Please design the plate that ties the four frame posts together at the top of our patrol robot and carries the deck. Datum is the body's axis, x to the left, y to the back.

- Posts: 16 mm, M5 threads, at (±135, ±150).
- A plastic cover's flat ledge, 3 mm thick and open inside radius 152, lies on your plate. It has 12 mm holes round the heads of the M5 button screws that go into the posts. The deck clamps it down with M6 screws at (±92, ±154), worked from above only.
- Leads pass at (±193, 0) in 16 mm grommets. A 19 mm push button with a 22 mm nut hangs through at (−152, 88).
- Cover lugs 24 mm wide are lowered past (±197.6, ±92.1), and reach 7 mm further inward than these points. A driver for M4 screws must pass at (±103.5, ±179.3).
- Stay inside radius 220.

The deck and its load weigh about 80 N. Hands must reach the electronics below. Dry indoor use, 120 a year.

Everything here is a flat pattern, so I laser-cut it from 3 mm 5052 aluminium and need no tool. It is a ring of 212 mm outer and 152 mm inner radius. The opening matches the ledge and leaves the middle free for hands.

Stress is highest beside the lead openings, 24 mm across, where 36 mm of width remains. A quarter of the load, 20 N, at the middle of a 300 mm span gives 1,500 N mm over 54 mm³, about 28 MPa. The sheet yields near 190.

The M6 screws come from above and nobody can hold a nut below, so 8.7 mm holes take self-clinching nuts. They sit 43 mm from the posts, which keeps the load path short. Scallops of 16 mm radius in the rim let the lugs pass, as their corners reach 14 mm. Notches of 8 mm radius clear the M4 driver. The button gets a 29 mm hole, enough for its nut.

CAD program (FreeCAD, mm):

```python
"""Top plate. The origin is on the floor, on the body's axis; the plate's underside lies 313 mm above it."""

import FreeCAD as App
import Part
from FreeCAD import Vector

SIDES = (1, -1)  # left, right
CLEAR = {2: 2.4, 2.5: 2.9, 3: 3.4, 4: 4.5, 5: 5.5, 6: 6.6}  # screw clearance holes, ISO 273
CLINCH_HOLE = {3: 4.2, 4: 5.4, 6: 8.7}  # for self-clinching nuts and standoffs


def corners(dx, dy, centre=(0, 0)):
    return [(centre[0] + i * dx, centre[1] + j * dy) for i in SIDES for j in SIDES]


WALL = 3
LEDGE_R = 152  # the shoulder's ledge and the top plate are open inside this radius
UPPER_LUG_R, UPPER_LUG_ANGLES, LOWER_LUG_R, LOWER_LUG_ANGLES = 207, (30, -30, 150, -150), 218, (65, -65, 115, -115)
DECK_Z = 322
PLATE_T = 3
DECK_SCREWS = corners(92, 154)
GROMMETS, GROMMET_HOLE = [(s * 193, 0) for s in SIDES], 16
START_AT = (-152, 88)
START_HOLE = 19.2
TOP_Z, TOP_R = (DECK_Z - 2 * PLATE_T - WALL, DECK_Z - PLATE_T - WALL), 212
POSTS = corners(135, 150)
LUG_WAY_R, DRIVER_WAY_R = 16, 8


def rounds(d, span, spots=((0, 0),)):
    """Upright round bosses between two heights."""
    return [Part.makeCylinder(d / 2, max(span) - min(span), Vector(x, y, min(span))) for x, y in spots]


def turned(shape, angle):
    """Turn a shape from +x to an angle counted from the front, -y."""
    return shape.rotated(Vector(0, 0, 0), Vector(0, 0, 1), angle - 90)


def ledge_openings(span):
    """What passes through both the shoulder's ledge and the top plate."""
    return (
        rounds(2 * LEDGE_R, span)
        + rounds(GROMMET_HOLE + 8, span, GROMMETS)
        + rounds(START_HOLE + 10, span, [START_AT])
    )


def lug_ways(radius, lug_r, angles, span):
    """Notches in the rim, with their seams outside the plate."""
    way = rounds(2 * radius, span, [(lug_r, 0)])[0]
    return [turned(way, a) for a in angles]


# the disc's seam falls in a notch
plate = turned(rounds(2 * TOP_R, TOP_Z)[0], LOWER_LUG_ANGLES[0])
plate = plate.cut(
    ledge_openings(TOP_Z)
    + rounds(CLEAR[5], TOP_Z, POSTS)
    + lug_ways(LUG_WAY_R, LOWER_LUG_R, LOWER_LUG_ANGLES, TOP_Z)
    + lug_ways(DRIVER_WAY_R, UPPER_LUG_R, UPPER_LUG_ANGLES, TOP_Z)
    + rounds(CLINCH_HOLE[6], TOP_Z, DECK_SCREWS)
)

result = plate
Part.show(result)
```
